In a powered prosthetic leg, each drive motor needs help to shed its heat into the room's air while it runs at 4.7 A for long spells; eight of these coolers are needed a year. The motor is a smooth cylinder 30 mm in diameter that stands 52 mm out of a flat housing face, with its leads leaving from the free end, and it slides a few millimetres along that face when its belt is tensioned, so the cooler must travel with it and not rub. Measured from the motor's axis, the nearest housing screw is centred 23.2 mm away in a recess 6 mm across that must stay open to a key, and every gram counts because the wearer swings the leg.

The cooler has to add surface without adding much width or mass. I turn it from 6061, which conducts heat better than the stronger 7075, and anodise it black so that it also radiates.

The screw's recess begins 20.2 mm from the axis, so the outside is 40 mm across. The length is 50 mm, which leaves 0.5 mm to the housing face and 1.5 mm at the leads' end.

Ten grooves, 4 mm wide and 4 mm deep, leave eleven fins 0.9 mm thick. That gives about 15,000 mm² of surface, against π × 30 × 50 = 4,700 on the bare motor. The wall under the grooves is 0.95 mm, and the whole sleeve weighs about 25 g.

The bore is 30.1 mm, a thin gap for adhesive, and one end has a lead-in to start it over the motor. How much cooler the motor runs is to be tested.

The part in CadQuery (millimetres):

```python
"""Motor sleeve. z runs along the motor's axis, from the leads' end at 0 to the housing's end at 50, which has the lead-in."""

import cadquery as cq

LEAD_IN = 0.4
MOTOR_D = 30
SLEEVE_R = 20
SLEEVE_ROOT_R = 16
SLEEVE_L = 50
SLEEVE_FINS = 11
SLEEVE_GROOVE = 4

SLEEVE_BORE_R, FIN_PITCH = MOTOR_D / 2 + 0.05, (SLEEVE_L + SLEEVE_GROOVE) / SLEEVE_FINS
SLEEVE_GROOVES = [(k * FIN_PITCH - SLEEVE_GROOVE, k * FIN_PITCH) for k in range(1, SLEEVE_FINS)]
SLEEVE_PROFILE = [(SLEEVE_BORE_R, 0), (SLEEVE_R, 0), *[p for a, b in SLEEVE_GROOVES for p in ((SLEEVE_R, a), (SLEEVE_ROOT_R, a), (SLEEVE_ROOT_R, b), (SLEEVE_R, b))],
                  (SLEEVE_R, SLEEVE_L), (SLEEVE_BORE_R + LEAD_IN, SLEEVE_L), (SLEEVE_BORE_R, SLEEVE_L - LEAD_IN)]

sleeve = cq.Workplane("XZ").polyline(SLEEVE_PROFILE).close().revolve(360, (0, 0, 0), (0, 1, 0))

result = sleeve
```
